Please design the top clamp for the swinging wafer tray of a mask aligner. The tray is an aluminium plate, 8 mm thick. It lies on the flange of its pivot shaft, which is 35 mm across and 8 mm thick, and a 10 mm spigot on the shaft centres it and ends 1 mm below the tray's top. Only 1 mm under the flange lies the fixed pivot block, and nothing may touch it as the tray turns.

The tray must not shift or rock on the flange. It carries a chuck of about 0.9 kg whose middle is 200 mm from the pivot; with the tray's own weight that makes some 3 N m. The part sits in the open beside the place where wafers are laid down, so gloves and wipes with isopropanol pass over it. There is free height above. One per machine, 40 machines a year.

The tray is gripped between two equal faces: the shaft's flange below and a disc of the same 35 mm above. The clamping force then spreads over the whole ring instead of two small screw heads on an 8 mm plate.

Two countersunk M4 x 25 screws, 22 mm apart, run through cap and tray into the flange. The cap's 11 mm height suits that length: 25 - 11 - 8 leaves 6 mm of thread in a flange of 8 mm, so the tips stay inside and nothing hangs down toward the fixed block.

The heads lie flush and the rims have 0.6 mm chamfers, so nothing catches a glove or a wipe. The cap needs no bore, because the shaft's spigot ends below the tray's top.

It is turned from 6061 bar, drilled and countersunk in a jig, and left bare, as isopropanol does not harm it.

The part in OpenSCAD (millimetres):

```openscad
// Pivot cap.

$fn = 96;

CLEARANCE = 4.5;  // for M4
SUNK_HEAD = 2.24;  // times the thread
CAP_D = 35;
CAP_H = 11;

// Pivot cap screws, ISO10642 M4x25
SCREW_D = 4;
SCREW_LENGTH = 25;
SCREW_RING = 11;  // radius

eps = 0.01;


module ring(radius, count, z, start = 0) {
    for (k = [0 : count - 1])
        rotate([0, 0, start + 360 * k / count])
            translate([radius, 0, z])
                children();
}


// A shaft along z; both ends are chamfered.
module shaft(d, h, edge = 0.3) {
    r = d / 2;
    rotate_extrude()
        polygon([
            [0, 0], [r - edge, 0], [r, edge],
            [r, h - edge], [r - edge, h], [0, h]
        ]);
}


// A clearance hole with its countersink, down from the face at z = 0.
module drill(d, length) {
    r = CLEARANCE / 2;
    head = SUNK_HEAD * d / 2;
    rotate_extrude()
        polygon([
            [0, -length], [r, -length], [r, r - head],
            [head, 0], [head, eps], [0, eps]
        ]);
}


difference() {
    shaft(CAP_D, CAP_H, edge = 0.6);
    ring(SCREW_RING, 2, CAP_H, 45)
        drill(SCREW_D, SCREW_LENGTH);
}
```
